- Closes the top of a gripper body 50.8 mm across and keeps three sliding jaws in their slots. Datum: the body's top face and axis.
- Jaws at 60°, 180° and 300° are 13.94 mm wide, their tops 0.04 mm under the face. Each carries an upright 7.9 mm wide, whose inner end moves between 15.0 and 11.1 mm from the axis.
- A part gripped on a long finger can tip one jaw with 23 N m, inner end upward.
- Six M4 threads in the body: 18.5 mm out along each jaw line, 9.7 mm to either side.
- At 0°, 120° and 240°: springs 4.2 mm across, 15.25 mm out, and mounting screw heads of 7 mm, 22.2 mm out, which are reached from above.
- A sprung plate, its underside 5.1 mm above the face, must land on this piece after 1.9 mm.
- Greased, indoors. 400 a year.

The landing height fixes the thickness: 5.1 − 1.9 = 3.2 mm. The jaws rub on the underside and lift against it, so I use 42CrMo4, hardened to 48 HRC and ground on both faces. Flatness matters because the jaws have only 0.04 mm of play in height.

The disc is turned from bar and its openings are milled. Each jaw slot is 8.2 mm wide, which passes the upright with 0.15 mm a side and leaves 2.9 mm of cover over each jaw shoulder. A wider slot would take that bearing away. The slots end 9.9 mm from the axis, 1.2 mm short of the closed uprights, and run out through the edge.

Countersunk M4 heads sit flush with the top. Holes of 4.5 mm let the springs stand on the body. Notches of 7.8 mm open the way to the mounting screws; one of them is widened to 17.4 mm.

The part in build123d (millimetres):

```python
"""Cover."""

from math import cos, radians, sin
from build123d import *

M4_CLEAR = 4.3
JAW_ANGLES = (180, 300, 60)
POCKET_ANGLES = (0, 120, 240)
BODY_D = 50.8
POCKET_W = 7.8
MOUNT_R = 22.2
COVER_T, COVER_CHAMFER = 3.2, 0.5
COVER_SLOT_W, COVER_SLOT_END, COVER_SLOT_R = 8.2, 9.9, 1.6
RELIEF_ANGLE, RELIEF_W, RELIEF_END, RELIEF_R = 120, 17.4, 19.9, 2.5
COVER_SCREW_X = 18.5
COVER_SCREW_Y = 9.7
COUNTERSINK_D = 8.6
POST_R = 15.25
SPRING_HOLE = 4.5
UP = (Align.CENTER, Align.CENTER, Align.MIN)
OUTWARD = (Align.MIN, Align.CENTER)


def polar(angle, x, y=0):
    """The point x out and y to the left on the ray at that angle."""
    c, s = cos(radians(angle)), sin(radians(angle))
    return x * c - y * s, x * s + y * c


POSTS = [polar(a, POST_R) for a in POCKET_ANGLES]
COVER_SCREWS = [polar(a, COVER_SCREW_X, s * COVER_SCREW_Y) for a in JAW_ANGLES for s in (1, -1)]


def cover_outline():
    with BuildSketch() as outline:
        Circle(BODY_D / 2)
        with PolarLocations(COVER_SLOT_END, 3, JAW_ANGLES[0]):
            RectangleRounded(BODY_D, COVER_SLOT_W, COVER_SLOT_R, align=OUTWARD, mode=Mode.SUBTRACT)
        with PolarLocations(MOUNT_R, 3, POCKET_ANGLES[0]):
            Circle(POCKET_W / 2, mode=Mode.SUBTRACT)
            Rectangle(POCKET_W, POCKET_W, align=OUTWARD, mode=Mode.SUBTRACT)
        with PolarLocations(RELIEF_END, 1, RELIEF_ANGLE):
            RectangleRounded(RELIEF_W, RELIEF_W, RELIEF_R, align=OUTWARD, mode=Mode.SUBTRACT)
    return outline.sketch


with BuildPart() as cover:
    Cylinder(BODY_D / 2, COVER_T, align=UP)
    chamfer(cover.edges().sort_by(Axis.Z)[-1], COVER_CHAMFER)
    extrude(cover_outline(), COVER_T, mode=Mode.INTERSECT)
    with Locations(*[(x, y, COVER_T) for x, y in COVER_SCREWS]):
        CounterSinkHole(M4_CLEAR / 2, COUNTERSINK_D / 2, counter_sink_angle=90)
    with Locations(*POSTS):
        Hole(SPRING_HOLE / 2)  # the sprung plate's springs stand in these

result = cover.part
```
